Where a drone's left front arm folds, the nose cover has a large side window. Behind the hinge, something must close it off from the electronics.

- Axes: x forward, y left, z above ground, from the airframe's datum.
- The hinge pin's middle is at x 358, y 241, z 471, and its top leans 7° back and 3° outward. Square to the pin, the arm's inner end sweeps a circle of 78 mm radius, 30 mm above and below; within 65 mm of the pin, the lock's roller reaches 39 mm above and below. Neither may touch.
- The hinge's fixed base reaches over the rear of this part. Its underside is no lower than z 427 there, and at y 150 it ends at x 340.
- The window's upper edge falls from z 521 at x 404 to z 492 at x 438.
- Stands on two bosses of the lower cover, at z 419: x 394, y 165 and x 412, y 178. They take 4.2 mm thread-forming screws from above.
- Open toward the outside and the rear, where hinge and leads are.
- Keeps out spray and dust; need not be watertight. Should look like a dark recess.
- 1,000 a year for this side.

Nothing loads this part, so a thin moulded shell is enough. Black ASA stands the sun that comes through the window and needs no paint to look like shadow.

The shell is a flat floor with a wall round the hinge's inner and front side, all 2.2 mm thick. The wall is made of flat facets that bend round the swinging arm's circle instead of cutting across it. It leans outward as it rises, which also lets it leave the mould.

The top edge slopes down toward the nose and roughly follows the window's upper edge. Toward the rear the wall drops to a low strip at the floor, which leaves the hinge's base and the leads free. The outer side is cut off flat at y 202.

Two 4.5 mm holes in the floor sit over the bosses. The screws go in from above, through the open top, before the covers are fitted to the aircraft.

The model, in FreeCAD:

```python
"""Hinge liner left."""

import math

import FreeCAD as App
import Part
from FreeCAD import Vector

SIDES = (-1, 1)
CLEAR = {2.5: 2.9, 3: 3.4, 4: 4.5, 5: 5.5, 6: 6.6, 8: 9}
INSIDE_CORNER = (1.2, 30)
COVER_WALL = 2.2
LINER = {419: [(398, 153), (424, 178), (428, 215)], 462: [(402, 150), (432, 174), (443, 215)], 540: [(404, 145), (437, 171), (449, 215)]}
LINER_EDGE, LINER_Y, LINER_SCREWS = [(322, 410), (322, 426.5), (344.5, 429.5, 2), (346, 530), (398, 521), (436, 503), (450, 490), (450, 410)], 202, [(394, 165), (412, 178)]


def corner(before, at, after, r):
    """Where an arc of radius r leaves the line into a corner, its middle, and where it joins the line out of it."""
    a, b = (before - at).normalize(), (after - at).normalize()
    half = a.getAngle(b) / 2
    return at + a * (r / math.tan(half)), at + (a + b).normalize() * (r / math.sin(half) - r), at + b * (r / math.tan(half))


def rounded(points):
    """A closed wire through corners (x, z) or (x, z, radius)."""
    spots = [Vector(p[0], 0, p[1]) for p in points]
    turns = [corner(spots[k - 1], spots[k], spots[(k + 1) % len(spots)], p[2]) if len(p) > 2 else (spots[k],) for k, p in enumerate(points)]
    edges = []
    for k, turn in enumerate(turns):
        if len(turn) > 1:
            edges.append(Part.Arc(*turn).toShape())
        edges.append(Part.LineSegment(turn[-1], turns[(k + 1) % len(turns)][0]).toShape())
    return Part.Wire(edges)


def inset(ribs, wall):
    """Closed ribs of points, moved in by a wall's thickness."""
    count, inner = len(ribs[0]), []
    normal = lambda rib: sum((rib[k - 1].cross(rib[k]) for k in range(count)), Vector()).normalize()
    sense = 1 if normal(ribs[0]).dot(sum(ribs[-1], Vector()) - sum(ribs[0], Vector())) > 0 else -1
    for i, rib in enumerate(ribs):
        cap = normal(rib) * (sense * (1 if i == 0 else -1))
        inner.append([])
        for k, p in enumerate(rib):
            normals = [(ribs[i + di][k] - p).cross(rib[(k + dk) % count] - p).normalize() * (sense * di * dk) for di in SIDES for dk in SIDES if 0 <= i + di < len(ribs)]
            step = Vector()
            for _ in range(40):
                step = step + sum((n * (wall - step.dot(n)) for n in normals), Vector()) * 0.3
                if i in (0, len(ribs) - 1):
                    step = step + cap * (wall - step.dot(cap))
            inner[-1].append(p + step)
    return inner


def faceted(ribs):
    """The ruled body through closed ribs."""
    return Part.makeLoft([Part.makePolygon(list(rib), True) for rib in ribs], True, True)


def toward(p, q, by):
    return p + (q - p).normalize() * by


def eased(rows, by, over):
    """Rows of points, with a small flat across each crease that turns by more than an angle."""
    sharp = {k for row in rows for k in range(1, len(row) - 1) if math.degrees((row[k] - row[k - 1]).getAngle(row[k + 1] - row[k])) > over}
    return [[q for k, p in enumerate(row) for q in ((toward(p, row[k - 1], by), toward(p, row[k + 1], by)) if k in sharp else (p,))] for row in rows]


def eased_room(ribs, wall):
    """The room inside a faceted body, with a flat in each corner."""
    ribs = [rib[1:-1] for rib in eased([[rib[-1], *rib, rib[0]] for rib in inset(ribs, wall)], *INSIDE_CORNER)]
    ribs = [*zip(*eased([*zip(*ribs)], *INSIDE_CORNER))]
    end = lambda rib, near: [[toward(p, sum(rib, Vector()) * (1 / len(rib)), INSIDE_CORNER[0]) for p in rib], [toward(p, q, INSIDE_CORNER[0]) for p, q in zip(rib, near)]]
    return faceted([*end(*ribs[:2]), *ribs[1:-1], *end(ribs[-1], ribs[-2])[::-1]])


LINER_FLOOR = min(LINER)


def liner_ribs(side):
    back = LINER_EDGE[0][0] - 20
    return [[Vector(x, side * y, z) for x, y in [(back, ring[0][1] - 4), *ring, (back, ring[-1][1])]] for z, ring in LINER.items()]


side = 1

liner = faceted(liner_ribs(side))
liner = liner.cut(eased_room(liner_ribs(side), COVER_WALL))
liner = liner.common(Part.Face(rounded(LINER_EDGE)).extrude(Vector(0, side * LINER_Y, 0)))
for x, y in LINER_SCREWS:
    liner = liner.cut(Part.makeCylinder(CLEAR[4] / 2, COVER_WALL + 2, Vector(x, side * y, LINER_FLOOR - 1)))

result = liner
Part.show(result)
```
